In a tabletop spin coater, a lift-out bowl drops two plastic pipes into fixed sockets, one for the drain and one for the exhaust. The bowl is located elsewhere, so each pipe may arrive 2 mm off its socket's axis in any direction. We need the sliding piece that seals pipe to socket.

- Pipe: 20 mm outside, tip tapered to 17 mm over 4 mm. It comes straight down and passes right through.
- Socket: a round pocket 39 mm across and 12 mm deep. A soft foam ring on its floor, 25 mm bore, is 2 mm thick when squeezed and presses upward with about 2 N.
- A fixed cap with a 26 mm mouth closes the pocket.
- The piece must slide 2 mm each way, find the pipe unaided and seal all round it.
- It meets photoresist, PGMEA, acetone and isopropanol at 18 to 30 °C.
- 300 a year, two per machine.

The piece has to follow the pipe sideways and still seal, so it is a loose ring that carries its own O-ring. It is turned from PP, which stands the solvents.

The outside is 35 mm: in a 39 mm pocket that leaves the 2 mm of travel each way. The height is 10 mm, which with 2 mm of squeezed foam fills the pocket up to the cap.

At worst the ring rests 2 mm to one side and the pipe comes 2 mm to the other, 4 mm apart. A funnel opening to 26 mm catches a 17 mm tip that is (26 - 17) / 2 = 4.5 mm off. Below it the bore is 20.6 mm, so the pipe passes freely.

The groove is 23.4 mm across and 2.7 mm wide, for a 20 × 2 O-ring. This must be EPDM, as acetone swells nitrile and FKM. The gap to the pipe is 1.7 mm, which squeezes the 2 mm cord by 15%. The ring centres itself, so this is even.

CAD program (build123d, mm):

```python
"""Socket ring."""

from build123d import *

CUT = Mode.SUBTRACT
UP = (0, 0, 1)
DOWN = (0, 0, -1)


def facing(at, way, x_dir=None):
    return Plane(at, x_dir=x_dir, z_dir=way).location


CORD_GROOVE_W = 2.7
FLOAT_D, FLOAT_H, FLOAT_BORE, FLOAT_FUNNEL_D, FLOAT_FUNNEL_H = 35, 10, 20.6, 26, 3.5
FLOAT_GROOVE_D, FLOAT_GROOVE_UP = 23.4, 3.5  # for an O-ring 20 x 2


def half_section(*points):
    """The outline of a turned piece, as (radius, z)."""
    with BuildSketch(Plane.XZ) as s:
        with BuildLine():
            Polyline(*points, close=True)
        make_face()
    return s.sketch


def boss(places, d, length, way=UP, mode=Mode.ADD):
    with Locations(*[facing(p, way) for p in places]):
        Cylinder(d / 2, length, align=(Align.CENTER, Align.CENTER, Align.MIN), mode=mode)


def drill(places, d, depth, way=DOWN):
    boss(places, d, depth, way, CUT)


out, bore = FLOAT_D / 2, FLOAT_BORE / 2
with BuildPart() as p:
    revolve(half_section((bore, 0), (out - 1, 0), (out, 1), (out, FLOAT_H), (FLOAT_FUNNEL_D / 2, FLOAT_H), (bore, FLOAT_H - FLOAT_FUNNEL_H)), Axis.Z)
    drill([(0, 0, FLOAT_GROOVE_UP - CORD_GROOVE_W / 2)], FLOAT_GROOVE_D, CORD_GROOVE_W, UP)

result = p.part
```
